We need the piece that joins the two side walls of a frame rack at the top and carries its two folding handles. Measure from the middle of its underside: x across, y rearward, z up, in mm.

The walls' inner faces are at x ±100. Each has M4 clearance holes at y ±29 and 3.03 mm dowel bores, 5.5 deep, at y ±35, all at z 5.5. The M4 screws reach 9.4 past the wall; the dowels are 3 × 10, with 4 in the wall.

Each handle is 99 wide and 8 thick, with legs 8.5 wide. They turn on 2 × 18 mm dowels along y, at x ±20.5, z 7. Folded outward, their grips lie between x 60 and 81. Another rack stands at z 11.5, so everything folded stays below that. The top frame passes 2.5 under z 0.

Proof load: 170 N upward, shared by the handles' four dowels. Washed in water and isopropanol. 1,000 a year.

The handles must vanish below z 11.5, so the plate is a tray 11 mm high, milled from 6063-T6 flat and anodised.

The floor is 2.5 mm thick. Two strips of it rise to 3 mm, exactly under the folded grips: 7 − 8/2 = 3.

Each pivot dowel needs support on both sides of its leg. A 4 mm rim stands outside and an 18 mm wide island inside, with a 12 mm channel between them. The dowel sits 0.5 mm below the rim's outer face, so 3.5 mm of it bears in the rim and 2.5 mm in the island. Both are reamed in one pass from outside, 0.02 mm under size for a press fit.

Four end bosses, 16.5 mm long, hold the M4 threads and the dowels. The cores run 13.5 mm deep, so they stay inside the boss.

The weakest section lies between island and boss. There 85 N × 41.5 mm over about 255 mm³ gives 14 MPa.

The rims and the walls close the tray on all four sides, so without drains water or isopropanol would stand up to 8.5 mm deep on the floor after a wash. Six 8 mm holes go through the floor, at x ±90 and y 0 and ±44: two in each of the three troughs that the raised strips leave. They begin at x 86, beyond the folded grips and abreast of the bosses, so the weakest section stays whole.

The part in CadQuery (millimetres):

```python
"""Top plate."""

import cadquery as cq

WIDTH = 222
PLATE_T = 11
SPAN = WIDTH - 2 * PLATE_T  # between the walls' inner faces
SIDES = (-1, 1)
CORE = {3: 2.5, 4: 3.3}
THREAD_DEPTH = {3: 10, 4: 11}
CORE_EXTRA = 2.5  # drilled beyond the thread
PRESS, REAM_EXTRA = 0.02, 1.5  # dowel holes are reamed this much under size, and this far beyond the dowel
DOWEL_D = 3
DOWEL_L = 10
DOWEL_OUT = 4
DOWEL_PITCH = 70
DOWEL_DEPTH = DOWEL_L - DOWEL_OUT + REAM_EXTRA
TOP_W = 108
TOP_T = 11
FLOOR_T, LAND_H, RIM_W = 2.5, 0.5, 4
ISLAND_L, ISLAND_W, ISLAND_PITCH = 117, 18, 58
BOSS_L, BOSS_R = 16.5, 5
DRAIN_D, DRAIN_X, DRAIN_PITCH = 8, 90, 44
HANDLE_T = 8
PIVOT_X, PIVOT_Z = 20.5, FLOOR_T + LAND_H + HANDLE_T / 2
PIVOT_D, PIVOT_SUNK = 2, 0.5
PIVOT_L = 18
PIVOT_DEPTH = PIVOT_SUNK + PIVOT_L + REAM_EXTRA


def tapped_hole(size):
    """The room that a blind thread and its core hole take."""
    core = cq.Workplane("XY").circle(CORE[size] / 2).extrude(-(THREAD_DEPTH[size] + CORE_EXTRA))
    return cq.Workplane("XY").circle(size / 2).extrude(-THREAD_DEPTH[size]).union(core)


thread = tapped_hole(4)
top = cq.Workplane("XY").rect(SPAN, TOP_W).extrude(FLOOR_T)
# lands on which the folded grips rest
lands = cq.Workplane("XY").rarray(SPAN, ISLAND_PITCH, 1, 2).rect(SPAN, ISLAND_W).extrude(FLOOR_T + LAND_H)
# rims, islands and screw bosses
rims = cq.Workplane("XY").rarray(SPAN, TOP_W - RIM_W, 1, 2).rect(SPAN, RIM_W).extrude(TOP_T)
islands = cq.Workplane("XY").rarray(SPAN, ISLAND_PITCH, 1, 2).slot2D(ISLAND_L, ISLAND_W).extrude(TOP_T)
bosses = (
    cq.Workplane("XY")
    .rarray(SPAN, ISLAND_PITCH, 2, 2)
    .rect(2 * BOSS_L, ISLAND_W)
    .extrude(TOP_T)
    .edges("|Z")
    .fillet(BOSS_R)
    .intersect(cq.Workplane("XY").rect(SPAN, TOP_W).extrude(TOP_T))
)
top = top.union(lands).union(rims).union(islands).union(bosses)
# drains, two in each trough of the floor
drains = cq.Workplane("XY").rarray(2 * DRAIN_X, DRAIN_PITCH, 2, 3).circle(DRAIN_D / 2).extrude(TOP_T)
top = top.cut(drains)

for side in SIDES:
    end_thread = thread.rotate((0, 0, 0), (0, 1, 0), side * 90)
    for sy in SIDES:
        top = top.cut(end_thread.translate((side * SPAN / 2, sy * ISLAND_PITCH / 2, TOP_T / 2)))
    pivots = (
        cq.Workplane("XZ", origin=(0, side * TOP_W / 2, PIVOT_Z))
        .pushPoints([(-PIVOT_X, 0), (PIVOT_X, 0)])
        .circle((PIVOT_D - PRESS) / 2)
        .extrude(side * PIVOT_DEPTH)
    )
    dowels = (
        cq.Workplane("YZ", origin=(side * SPAN / 2, 0, TOP_T / 2))
        .pushPoints([(-DOWEL_PITCH / 2, 0), (DOWEL_PITCH / 2, 0)])
        .circle((DOWEL_D - PRESS) / 2)
        .extrude(-side * DOWEL_DEPTH)
    )
    top = top.cut(pivots).cut(dowels)

result = top
```
